A MIG torch is carried beside a robot's wrist by this arm. The datum is the torch's axis, at the middle of its seat. The seat is 32 mm across and 43 mm long; at its rear, 22 mm back, a shoulder carries a 3 mm dowel 19.5 mm from the axis, on the link's side. Just ahead of the seat come a nut 38 mm across and a bent neck, which unscrew with a 32 mm spanner.

The link offers a flat face parallel to the axis and 14 mm beside it. Its M8 thread lies 88 mm from the axis and 13 mm to the rear, and needs a 25 mm screw. Two 4 mm dowels stand 10 mm either side of the thread, on a line leaning 10° from square to the torch, the nearer one toward the rear.

The torch must come out with a hex key and return to the same place. A crash puts 150 N sideways on the nozzle, 300 mm ahead. Hot and spattered; 1,200 a year.

The crash twists the arm with 150 × 0.3 = 45 N m. A section 12 mm thick and about 40 mm high sees some 29 MPa from it, so 6061-T6 is ample, and I mill the holder from one block.

The torch sits in a split ring, 44 mm long with a 10 mm wall. Two M4 screws close its 1.5 mm slit, one in each half of its length, so the grip is even along the seat. Friction needn't keep the angle: the shoulder's dowel enters a reamed hole in the ring's rear face.

At the other end the M8's head sinks 5 mm into the arm. The two dowel holes are only 0.01 mm over size, because any play there is multiplied on the way to the nozzle. This M8 is also how the torch comes out with a hex key: its nut can't pass the ring's 32 mm bore, so torch and holder leave the link together, and the dowels bring them back. The arm lies wholly to one side of the torch, from 14 to 26 mm, where it meets the link's face without a step. After tumbling it is polished.

CAD program (CadQuery, mm):

```python
"""Torch holder."""

from math import cos, radians, sin, sqrt
import cadquery as cq

PITCH = {2: 0.4, 2.5: 0.45, 3: 0.5, 4: 0.7, 5: 0.8, 6: 1, 8: 1.25, 10: 1.5}
CLEAR = {2: 2.4, 2.5: 2.9, 3: 3.4, 4: 4.5, 5: 5.5, 6: 6.6, 8: 8.5}
SLIP = 0.02
LINK_SIDES = (-4, 14)
LINK_LEAN = 4
LINK_HEAD = 5
HOLDER_REACH, HOLDER_DROP, HOLDER_END, HOLDER_RING, HOLDER_BORE, HOLDER_HALF, HOLDER_SLIT, TORCH_LEAN = 88, 13, 20, 26, 16, 22, 1.5, 6
LINK_DOWEL, LINK_DOWEL_AT, HOLDER_DOWEL, HOLDER_DOWEL_AT = (4, 10), 10, (3, 8), 19.5
LINK_DOWEL_PLAY = 0.01  # on the diameter; with the dowels 20 mm apart, it lets the nozzle swing 0.16 mm either way


def polar(radius, angle):
    return radius * cos(radians(angle)), radius * sin(radians(angle))


def holder_plan():
    end, inside = -HOLDER_REACH - HOLDER_END - 1, LINK_SIDES[1]
    corner = -sqrt(HOLDER_RING**2 - inside**2)
    return (
        cq.Workplane("XY")
        .moveTo(end, inside)
        .lineTo(corner, inside)
        .threePointArc((0, -HOLDER_RING), (0, HOLDER_RING))
        .lineTo(end, HOLDER_RING)
        .close()
        .extrude(2 * HOLDER_HALF, both=True)
        .edges("|Z")
        .edges(cq.selectors.NearestToPointSelector((corner, inside, 0)))
        .fillet(8)
    )


def holder_side():
    end, ring_side = -HOLDER_REACH - HOLDER_END, -HOLDER_RING - 8
    corners = [(end, -HOLDER_DROP - HOLDER_END - 2), (ring_side, -HOLDER_HALF), (HOLDER_RING + 1, -HOLDER_HALF), (HOLDER_RING + 1, HOLDER_HALF),
               (-HOLDER_BORE, HOLDER_HALF), (end, HOLDER_END - HOLDER_DROP - 3)]
    return (
        cq.Workplane("XZ")
        .polyline(corners)
        .close()
        .extrude(2 * HOLDER_RING, both=True)
        .edges("|Y")
        .edges("<X")
        .fillet(HOLDER_END - 2)
    )


def pinch_pockets():
    return (
        cq.Workplane("XZ", origin=(0, 5, 0))
        .pushPoints([(HOLDER_BORE + 8.5, z) for z in (-HOLDER_HALF / 2, HOLDER_HALF / 2)])
        .slot2D(8 + 7.4, 7.4)
        .extrude(-HOLDER_RING)
    )


holder = (
    holder_plan()
    .intersect(holder_side())
    .cut(cq.Workplane("XY").circle(HOLDER_BORE).extrude(1.5 * HOLDER_HALF, both=True))
    .cut(cq.Workplane("XY").box(HOLDER_RING, HOLDER_SLIT, 3 * HOLDER_HALF).translate((HOLDER_RING, 0, 0)))
    .cut(pinch_pockets())
)

# pivot screw
holder = (
    holder.copyWorkplane(cq.Workplane("ZX", origin=(0, HOLDER_RING, 0)))
    .pushPoints([(-HOLDER_DROP, -HOLDER_REACH)])
    .cboreHole(CLEAR[8], 14, LINK_HEAD)
)

# pinch screws: clearance on one side of the slit, thread on the other
pinch = [(z, HOLDER_BORE + 4.5) for z in (-HOLDER_HALF / 2, HOLDER_HALF / 2)]
holder = (
    holder.copyWorkplane(cq.Workplane("ZX", origin=(0, 5, 0)))
    .pushPoints(pinch)
    .hole(CLEAR[4], 4.25)
)
for d, depth in ((4, 10), (round(4 - PITCH[4] + 0.01, 1), 10 + 2 * PITCH[4])):
    holder = holder.copyWorkplane(cq.Workplane("ZX")).pushPoints(pinch).hole(d, depth)

# link dowels, on both sides of the pivot screw, in the face that the link lies on
lean = LINK_LEAN + TORCH_LEAN
holder = (
    holder.copyWorkplane(cq.Workplane("XZ", origin=(-HOLDER_REACH, LINK_SIDES[1], -HOLDER_DROP)))
    .pushPoints([polar(side * LINK_DOWEL_AT, -lean) for side in (-1, 1)])
    .hole(LINK_DOWEL[0] + LINK_DOWEL_PLAY, LINK_DOWEL[1] / 2 + 1)
)

# ring dowel, from below
holder = (
    holder.copyWorkplane(cq.Workplane("YX", origin=(0, 0, -HOLDER_HALF)))
    .pushPoints([(0, -HOLDER_DOWEL_AT)])
    .hole(HOLDER_DOWEL[0] + SLIP, HOLDER_DOWEL[1] / 2 + 1)
)

result = holder
```
